A sliding shaft enters a vacuum chamber through a threaded body, sealed by one O-ring at the body's outer end. This part squeezes that O-ring when a cap is tightened, then passes the cap's push to the body.

- Shaft: 19.05 mm, ground. It slides and turns when the cap is slack.
- Body end: a flat face from 19.3 to 23.2 mm in diameter, the datum.
- O-ring: 18.77 x 1.78, lying on the shaft against that face. Squeeze: 20 to 28%, the same however hard the cap is turned.
- Cap: clear bore 23.5 mm. It pushes through a split ring, flat faced and 23.2 mm across, that must begin 5 mm from the datum.
- Push: about 590 N.
- Air outside, vacuum inside.
- 200 a year.

A fixed squeeze calls for a hard stop, so the ring has a cone for the O-ring and a flat rim that lands on the body. The cone opens from the 19.3 mm bore to 22.6 mm over 3.1 mm. When the rim is down, cone, shaft and body face enclose a triangle whose largest circle is 1.33 mm across. The 1.78 mm cord is squeezed 25%, and it is pressed on shaft and body at once, which are the two leak paths.

The rim from 22.6 to 23.2 mm has an area of 21.6 mm², so 590 N gives 27 MPa. That is little for 304 stainless. The part is turned in that and passivated.

The outside follows the body's face and clears the cap by 0.15 mm a side. The bore leaves 0.125 mm round the shaft. The rear rim is chamfered 0.4 mm.

CAD program (FreeCAD, mm):

```python
"""Thrust ring."""

import FreeCAD as App
import Part
from FreeCAD import Vector

EDGE = 0.4
BODY_BORE = 19.3
THRUST_D, THRUST_L, THRUST_MOUTH, THRUST_CONE = 23.2, 5, 22.6, 3.1  # 25% squeeze when its rim lands on the body

profile = Part.makePolygon([
    Vector(THRUST_MOUTH / 2, 0, 0),
    Vector(THRUST_D / 2, 0, 0),
    Vector(THRUST_D / 2, 0, THRUST_L - EDGE),
    Vector(THRUST_D / 2 - EDGE, 0, THRUST_L),
    Vector(BODY_BORE / 2, 0, THRUST_L),
    Vector(BODY_BORE / 2, 0, THRUST_CONE),
    Vector(THRUST_MOUTH / 2, 0, 0),
])

result = Part.Face(profile).revolve(Vector(0, 0, 0), Vector(0, 0, 1), 360)
Part.show(result)
```
